- Closes the top of a robot's column, around a mast, and carries the controls that staff reach for in an emergency.
- Datum: column top, z = 0; y runs to the rear from the base's middle.
- Mast: 68 × 40 mm, centred at y = 115, passing up through the part.
- Fixing plate: top face at z = 11, M4 threads at x = ±38, y = 82 and x = ±40.5, y = 130.
- Under the part: a USB hub up to z = 32, centred at y = 47. Its 15 × 8 mm plug leaves toward −x at z = 24.
- Column: 124 mm wide, rear face at y = 140.
- Controls behind the column at y = 178: a stop button for a 22.3 mm hole at x = 0, 47 mm deep from its panel's top face; two switches for 16.2 mm holes at x = ±32. A separate floor closes the space below them.
- Someone may hit the stop button with 200 N.
- 100 a year.

The cap combines a cover, a mast opening and a box for switches that overhangs the column. I sinter it in PA12 as one piece; a mould would need several moving cores for 100 a year.

The top is at z = 39, which clears the hub. Walls are 2 mm, and the panel under the controls is 3 mm. The stop button reaches down to z = −8, so the rear box continues to z = −11, behind the column. It is open below for wiring, with four bosses for its floor.

Four 12.5 mm columns stand on the fixing plate, with the M4 heads sunk deep inside. Only 4 mm of plastic is clamped, so short screws do.

A 200 N blow lands 48 mm behind the rear screws, and the front pair is 48 mm ahead of them. Each front screw therefore holds down about 100 N.

The mast has 0.5 mm of clearance all round. A 17 × 10 mm opening in the side lets the USB plug out, and a gap in the inner wall takes the switch leads to the mast.

CAD program (FreeCAD, mm):

```python
"""Top cap. Here z runs up from the floor under the robot, and the column's top is at z = 1385."""

import FreeCAD as App
import Part
from FreeCAD import Vector

COVER_WALL = 3
FACE_Y = 30
CORE_BACK = 138
CORE_TOP = 1385
TOP_PLATE_T = 6
MAST_FOOT_T = 5
CAP_TOP = 1424
POD_X, POD_BACK, POD_LOW, TOP_STOP_AT = 48, 204, 1374, (0, 178)  # the cap reaches back to carry a stop button at hand height
RESET_AT, RELEASE_AT = (-32, 178), (32, 178)  # beside it the reset button, and the switch that releases the brakes
MAST = (68, 40)
MAST_Y = 115
MAST_LOW = CORE_TOP + TOP_PLATE_T + MAST_FOOT_T
UP = Vector(0, 0, 1)
DOWN = Vector(0, 0, -1)
SIDES = (1, -1)
CLEAR = {2.5: 2.9, 3: 3.4, 4: 4.5, 5: 5.5, 6: 6.6, 8: 9}


def clear(m, depth, along, spots, seat):
    """Clearance holes for a metric screw, counterbored to seat = (diameter, depth)."""
    return rod(CLEAR[m], depth, spots, along) + rod(seat[0], seat[1], spots, along)


def at_z(spots, z):
    return [Vector(x, y, z) for x, y in spots]


def block(xs, ys, zs, r=0):
    """A box between two values on each axis, its upright edges rounded to r."""
    (x0, x1), (y0, y1), (z0, z1) = sorted(xs), sorted(ys), sorted(zs)
    box = Part.makeBox(x1 - x0, y1 - y0, z1 - z0, Vector(x0, y0, z0))
    if r:
        upright = [e for e in box.Edges if abs(e.Vertexes[0].Z - e.Vertexes[1].Z) > 0.01]
        box = box.makeFillet(r, upright)
    return box


def both(half, middle=0):
    return middle - half, middle + half


def rod(d, length, spots, along=UP):
    return [Part.makeCylinder(d / 2, length, spot, along) for spot in spots]


TOP_Z = CORE_TOP + TOP_PLATE_T
CAP_SCREWS = [(38, 82), (-38, 82), (40.5, 130), (-40.5, 130)]
USB_HUB, USB_HUB_Y, USB_HUB_FOOT = (62, 26, 16), 47, 10
CAP_HOLES = clear(4, CAP_TOP - MAST_LOW, DOWN, at_z(CAP_SCREWS, CAP_TOP), seat=(8.5, CAP_TOP - MAST_LOW - 4))
PLUG_Z = TOP_Z + USB_HUB_FOOT + USB_HUB[2] / 2
POD_FRONT, POD_SCREWS = CORE_BACK + 3, [(side * (POD_X - 6), y) for side in SIDES for y in (CORE_BACK + 9, POD_BACK - 6)]

cap = block(both(60), (FACE_Y - 1, CORE_BACK + 5), (CORE_TOP + 1, CAP_TOP), r=8)
cap = cap.fuse(block(both(POD_X), (POD_FRONT - 20, POD_BACK), (CORE_TOP + 1, CAP_TOP), r=6)).removeSplitter()
cap = cap.makeFillet(3, [e for e in cap.Edges if abs(e.CenterOfMass.z - CAP_TOP) < 0.01])
cap = cap.fuse(block(both(POD_X), (POD_FRONT, POD_BACK), (POD_LOW, CORE_TOP + 1), r=6)).removeSplitter()
cap = cap.cut(block(both(58), (FACE_Y + 1, POD_FRONT), (CORE_TOP, CAP_TOP - 2), 6))
cap = cap.cut(block(both(POD_X - 2), (POD_FRONT + 2, POD_BACK - 2), (POD_LOW, CAP_TOP - COVER_WALL), 4))
cap = cap.cut(block(both(15), both(3, POD_FRONT), (MAST_LOW, CAP_TOP - COVER_WALL)))  # for the buttons' lead
cap = cap.fuse(rod(12.5, CAP_TOP - MAST_LOW - 1, at_z(CAP_SCREWS, MAST_LOW))).removeSplitter()
cap = cap.fuse(rod(9, 14, at_z(POD_SCREWS, POD_LOW))).removeSplitter()
cap = cap.cut(block(both(MAST[0] / 2 + 0.5), both(MAST[1] / 2 + 0.5, MAST_Y), (MAST_LOW, CAP_TOP), 4))
cap = cap.cut(block((-61, -57), both(8.5, USB_HUB_Y), both(5, PLUG_Z)))
for hole in CAP_HOLES + rod(2.2, 10, at_z(POD_SCREWS, POD_LOW)):
    cap = cap.cut(hole)
for d, spot in ((22.3, TOP_STOP_AT), (16.2, RESET_AT), (16.2, RELEASE_AT)):
    cap = cap.cut(rod(d, COVER_WALL, at_z([spot], CAP_TOP), DOWN))

result = cap.removeSplitter()
Part.show(result)
```
